We need 500,000 cores a year for the main brush of a robot vacuum. The core turns at 1,250 rpm and takes up to 0.15 N m. Measured along its axis from the middle, a drive plug enters at +71 mm: 12.09 mm in diameter with flats 10.09 mm apart at its flange, narrowing by 0.6° a side, 10 mm long, its flange against the core. At the other end the core carries a 6 x 13 x 5 ball bearing, and a fixed flange stands at -71.6 mm. Every quarter turn a V-shaped row follows, tufts and rubber blades by turns, each half row slanted 5° so that its outer end leads. Seen from the driven end, the brush turns anticlockwise. The tufts are 2.2 mm thick, 12 to a half row at 5 mm pitch, stapled at least 3 mm deep, and reach a radius of 22 mm. The blades are moulded on afterwards and must not peel off. The tunnel round the brush has a radius of 23.2 mm.

Staples need depth, while a moulding wants even walls. I take a tube of ABS, 19 mm outside and 142 mm long, injection moulded with two long cores that meet in the middle.

The 48 tuft holes are 3 to 3.3 mm deep. Over a round 12 mm bore they would leave only 0.2 mm of wall, so the bore has flats under the tuft rows. They are about 10 mm apart at the ends and, with the draft, 8.5 mm in the middle, which leaves 1.3 to 1.9 mm. At the driven end the same flats take the plug and its torque, without a key. At the idle end the bore opens to a 12.91 mm seat, 5 mm deep, for a light press on the bearing, with a small lead-in.

The blades lie in grooves 1.5 mm deep at the middle of each half row and 1.1 mm at its ends. Three grooves run right round the core, at the middle and near both ends, so that the rubber closes into rings and ties the blades on even if the bond fails. The tuft holes point out sideways and need slides with pins.

CAD program (FreeCAD, mm):

```python
"""Roller core."""

import math

import FreeCAD as App
import Part
from FreeCAD import Vector

RIB_DRAFT = 0.6  # degrees, ribs, bosses and bores
PRESS = 0.09  # on the diameter. Each pressed piece is also keyed, barbed or shut in between shoulders
CORE_D = 19
CORE_X = 71
ROW_L, ROW_SLANT = 64, 5  # half a V-shaped row
BLADE_T, BLADE_ROOT, BLADE_RINGS = 2, 8, (-66.5, 0, 66.5)
TUFT_D, TUFT_ROOT, TUFT_PITCH, TUFTS = 2.2, 6.2, 5, 12

X, Z = Vector(1, 0, 0), Vector(0, 0, 1)
OVER = 1  # cutters run this far past the outside


def outline(*corners):
    """A flat face through the (x, y) corners."""
    points = [Vector(x, y, 0) for x, y in corners]
    return Part.Face(Part.makePolygon(points + points[:1]))


def spun(*profile):
    """A profile of (x, r) corners, revolved about x."""
    return outline(*profile).revolve(Vector(0, 0, 0), X, 360)


def row_places(turn):
    """Where the two halves of a V-shaped row stand: +x along the row, +z out from the roller's axis. The outer ends lead, and sweep the dirt toward the middle."""
    return [
        App.Placement(Vector(0, 0, 0), App.Rotation(X, turn))
        * App.Placement(Vector(side * (ROW_L / 2 + 0.5), 0, 0), App.Rotation(Z, -side * ROW_SLANT))
        for side in (1, -1)
    ]


BLADE_PLACES, BRISTLE_PLACES = row_places(0) + row_places(180), row_places(90) + row_places(270)
TUFT_PLACES = [(k - (TUFTS - 1) / 2) * TUFT_PITCH for k in range(TUFTS)]


def tuft_holes(place):
    depth = CORE_D / 2 + OVER - TUFT_ROOT
    return [
        Part.makeCylinder(TUFT_D / 2, depth, Vector(x, 0, TUFT_ROOT)).transformed(place.toMatrix())
        for x in TUFT_PLACES
    ]


def flat_bore(d, across, x0):
    """A round bore with two flats, narrowing from x0 to the middle of the core."""
    taper = abs(x0) * math.tan(math.radians(RIB_DRAFT))
    direction = Vector(-1 if x0 > 0 else 1, 0, 0)
    cone = Part.makeCone(d / 2, d / 2 - taper, abs(x0), Vector(x0, 0, 0), direction)
    a0, a1 = across / 2, across / 2 - taper
    wedge = outline((x0, -a0), (x0, a0), (0, a1), (0, -a1))
    wedge.translate(Vector(0, 0, -d))
    return cone.common(wedge.extrude(Vector(0, 0, 2 * d)))


def roller_bores():
    """The two halves of the core's bore, with flats under the tufts: a seat for the 686 bearing at -x; at +x the flats take the drive plug."""
    seat = spun(
        (5 - CORE_X, 0),
        (5 - CORE_X, 6.5 - PRESS / 2),
        (0.4 - CORE_X, 6.5 - PRESS / 2),
        (-CORE_X, 6.9),
        (-CORE_X, 0),
    )
    idle = flat_bore(11.9, 9.9, 5 - CORE_X)
    driven = flat_bore(12, 10, CORE_X)
    return seat, idle, driven


def roller_blank():
    """The core's outside, with grooves for the blades and for the three rings that tie them round it."""
    r = CORE_D / 2
    profile = [(-CORE_X, 0), (-CORE_X, r)]
    for x in BLADE_RINGS:
        profile += [(x - 2.2, r), (x - 1.6, BLADE_ROOT), (x + 1.6, BLADE_ROOT), (x + 2.2, r)]
    profile += [(CORE_X, r), (CORE_X, 0)]
    blank = spun(*profile)
    length, width = ROW_L + 1.4, BLADE_T + 0.8
    for place in BLADE_PLACES:
        groove = Part.makeBox(length, width, r + OVER - BLADE_ROOT, Vector(-length / 2, -width / 2, BLADE_ROOT))
        blank = blank.cut(groove.transformed(place.toMatrix()))
    return blank


def make_roller_core():
    core = roller_blank()
    for bore in roller_bores():
        core = core.cut(bore)
    return core.cut([hole for place in BRISTLE_PLACES for hole in tuft_holes(place)])


result = make_roller_core()
Part.show(result)
```
